A small stepper motor needs its output end closed and its shaft carried there. Heights are measured outward from the stator's end face.

- Stator: 42.3 mm square, honed bore 26 mm. The rotor runs in it with 0.07 mm of air a side and starts 1.5 mm inside the end face.
- Bearing: 625 (5 x 16 x 5), from 4.5 to 9.5 mm, pushed outward with 20 N. At stall it carries 125 N sideways.
- Winding: insulated coil ends stand 4.5 mm high, between 14 and 18.8 mm from the axis (octagonal).
- Customer's face, NEMA 17: at 9 mm, with a pilot 22 mm across and 2 high, and M3 threads on a 31 mm square.
- Four M3 case screws come through the stator on the same square and reach 4 mm in; the customer's screws reach up to 4 mm in from outside.
- The printer's carriage grips the cap's sides.
- 5,000 a year.

With so little air round the rotor, the bearing must be centred from the stator's bore, not from the screws. A 25.96 mm spigot does this with 0.02 mm of play a side. It is 1 mm high and stays 0.5 mm clear of the rotor. Spigot, joint face and bearing seat are turned in one chucking.

The rest is a hollow shell with a boss in the middle, a shape that die-casting in A380 gives with little machining at 5,000 a year. It has 1.5 degrees of draft outside and 3 inside. The hollow is 6.5 mm deep, 2 mm more than the coil ends need, and leaves a 2.5 mm front wall.

A 1.5 mm lip in front of the seat takes the bearing's push. The four M3 threads run right through the 9 mm, so one hole serves a screw from each side, with at least 1 mm between their tips.

CAD program (CadQuery, mm):

```python
"""Motor front cap."""

from math import cos, radians, tan

import cadquery as cq

MOTOR_W = 42.3
FRONT_CAP = 9
CAP_CORNER_D = 54
CORNER_R = 2
CAP_DRAFT = 1.5
BOLT_PITCH, PILOT_D, PILOT_H = 31, 22, 2
STATOR_BORE = 26
POLES = 8
ROOM_R = 19.2
ROOM_DRAFT = 3
ROOM_FILLET = 0.8
FRONT_ROOM = 6.5
BOSS_D, SPIGOT_D, SPIGOT_H, BELL_D = 26.6, STATOR_BORE - 0.04, 1, 23
BEARING_D = 16
BEARING_W = 5
LIP_D = 9.5
LIP_T = 1.5
BOLT = BOLT_PITCH / 2
BOLTS = [(-BOLT, BOLT), (BOLT, BOLT), (BOLT, -BOLT), (-BOLT, -BOLT)]


def motor_outline(corner_d):
    return (
        cq.Sketch()
        .rect(MOTOR_W, MOTOR_W)
        .circle(corner_d / 2, mode="i")
        .vertices()
        .fillet(CORNER_R)
    )


def octagon(radius):
    """One side faces each pole."""
    return cq.Sketch().regularPolygon(radius / cos(radians(180 / POLES)), POLES, 180 / POLES)


def cap_shell(thick, room):
    """An end cap as the die forms it, from the stator's face outward."""
    hollow = (
        cq.Workplane("XY")
        .placeSketch(octagon(ROOM_R).vertices().fillet(CORNER_R))
        .extrude(room, taper=ROOM_DRAFT)
    )
    boss = cq.Solid.makeCone(BOSS_D / 2, BOSS_D / 2 + room * tan(radians(ROOM_DRAFT)), room)
    return (
        cq.Workplane("XY")
        .placeSketch(motor_outline(CAP_CORNER_D))
        .extrude(thick, taper=CAP_DRAFT)
        .cut(hollow)
        .union(cq.Workplane(obj=boss))
        .faces("|Z")
        .faces(">Z[-2]")
        .edges()
        .fillet(ROOM_FILLET)
    )


def bearing_seat(outside, depth):
    """The bell, seat and lip's hole in a cap whose outer face is at that height."""
    floor = outside - LIP_T
    return (
        cq.Workplane("XZ")
        .polyline([(0, -SPIGOT_H), (BELL_D / 2, -SPIGOT_H), (BEARING_D / 2, floor - depth), (BEARING_D / 2, floor),
                   (LIP_D / 2, floor), (LIP_D / 2, outside), (0, outside)])
        .close()
        .revolve(360, (0, 0, 0), (0, 1, 0))
    )


spigot = cq.Workplane("XY").circle(SPIGOT_D / 2).extrude(-SPIGOT_H)
pilot = cq.Workplane("XY", origin=(0, 0, FRONT_CAP)).circle(PILOT_D / 2).extrude(PILOT_H)

cap = (
    cap_shell(FRONT_CAP, FRONT_ROOM)
    .union(spigot)
    .union(pilot)
    .cut(bearing_seat(FRONT_CAP + PILOT_H, BEARING_W))
    .copyWorkplane(cq.Workplane("XY", origin=(0, 0, FRONT_CAP)))
    .pushPoints(BOLTS)
    .hole(3)  # M3 right through: the customer's screws enter from the front, the case screws from behind
)

result = cap
```
